A hinged deck on a field rover must catch itself when someone swings it open, and stay there until released by hand. Two links do that, one a side, 60 a year.

Datum: the hinge axis, distances rearward and up, deck shut. The link turns on a 6 mm pin on the fixed lid at (60, 5). A second 6 mm pin, on the deck, sits at (120, 18) and swings with it through 95°, where the deck must stop. Both pins give 3.4 mm of width between 12 mm collars and washers, and the link must not slip off over these.

Shut, the link has the lid 7 mm below its pivot, the deck 70 mm above and a computer 190 mm behind. A cable clamp 78 to 90 mm behind the pivot stands 2 mm higher than the pivot. Open, the link leans forward over a camera fixed to the lid, whose top rear edge is 60.5 mm ahead of the pivot and 56.5 mm above it. One link alone may have to hold 500 N. Wet, gritty, used with gloves.

The pins are 61.4 mm apart with the deck shut and 143.4 mm at 95°, so the link needs a slot for the travel and a catch at its end. All of that is a flat outline: 3 mm 5052-H32, laser cut, with 0.4 mm of side play on the pins. Anodising helps against grit.

The slot is 6.3 mm wide. Near its end it opens into a notch 9 mm deep, and the link drops over the deck's pin by its own weight. The notch's seat is as far from the pivot as the slot's end, so the deck stops at the same angle either way. A 5 mm hook on the pivot side catches the pin if the deck is knocked back, until someone lifts the link.

The notch is about 10.3 mm wide, less than the 12 mm collars and washers, so the link can't come off. The body widens from a 6 mm radius at the pivot to 10 mm round the seat. Beside the pivot hole, 17 mm² remains: 29 MPa on average at 500 N.

The part in FreeCAD (millimetres):

```python
"""Stay. Its pivot lies on the origin and its slot along x, which rises 12 degrees rearward with the deck shut. The notch, then below the slot, lies above it once the stay has leaned forward past upright. Just before the slot's end it drops over the pin, whose seat lies as far from the pivot as that end. The hook holds the deck until the stay is lifted."""

import math
import FreeCAD as App
import Part
from FreeCAD import Vector

SHEET = 3
DECK_SWING, STAY_FOOT, STAY_PIN = 95, Vector(60, 5, 0), Vector(120, 18, 0)  # the stay's pivot on the lid and its pin on the deck, behind and above the hinge
STAY_W = 12
STAY_HEAD_R = 10
STAY_PLAY = 0.3
NOTCH_DROP, NOTCH_MOUTH, NOTCH_HOOK = 9, 4, 5
BUSH_NECK = (6, 3.4)
STAY_SHUT = STAY_PIN - STAY_FOOT
STAY_REACH = (App.Rotation(Vector(0, 0, 1), DECK_SWING).multVec(STAY_PIN) - STAY_FOOT).Length


def banded(circles):
    """The face inside a band laid round circles, which are given counterclockwise."""
    def facing(a, b):
        way = b[0] - a[0]
        return math.atan2(way.y, way.x) - math.acos((a[1] - b[1]) / way.Length)

    def touch(circle, angle):
        return circle[0] + Vector(math.cos(angle), math.sin(angle), 0) * circle[1]

    following = circles[1:] + circles[:1]
    angles = [facing(a, b) for a, b in zip(circles, following)]
    edges = []
    for a, b, angle, onward in zip(circles, following, angles, angles[1:] + angles[:1]):
        middle = angle + (onward - angle) % (2 * math.pi) / 2
        edges.append(Part.makeLine(touch(a, angle), touch(b, angle)))
        edges.append(Part.Arc(touch(b, angle), touch(b, middle), touch(b, onward)).toShape())
    return Part.Face(Part.Wire(edges))


hole, end = BUSH_NECK[0] + STAY_PLAY, STAY_REACH - STAY_PLAY
start, seat = Vector(STAY_SHUT.Length - 2, 0, 0), Vector(math.sqrt(end ** 2 - NOTCH_DROP ** 2), -NOTCH_DROP, 0)
mouth = [Vector(end - NOTCH_MOUTH, 0, 0), Vector(end - NOTCH_MOUTH, -NOTCH_DROP, 0), seat, Vector(end, 0, 0)]

up = Vector(0, 0, SHEET)
stay = banded([(Vector(0, 0, 0), STAY_W / 2), (seat, STAY_HEAD_R), (Vector(end + STAY_HEAD_R - STAY_W / 2, 0, 0), STAY_W / 2)]).extrude(up)
stay = stay.cut(banded([(corner, hole / 2) for corner in mouth]).extrude(up))
for a, b in ((start, mouth[0]), (mouth[1] - Vector(NOTCH_HOOK, 0, 0), mouth[1])):
    stay = stay.cut(banded([(a, hole / 2), (b, hole / 2)]).extrude(up))
stay = stay.cut(Part.makeCylinder(hole / 2, SHEET))

result = stay.removeSplitter()
Part.show(result)
```
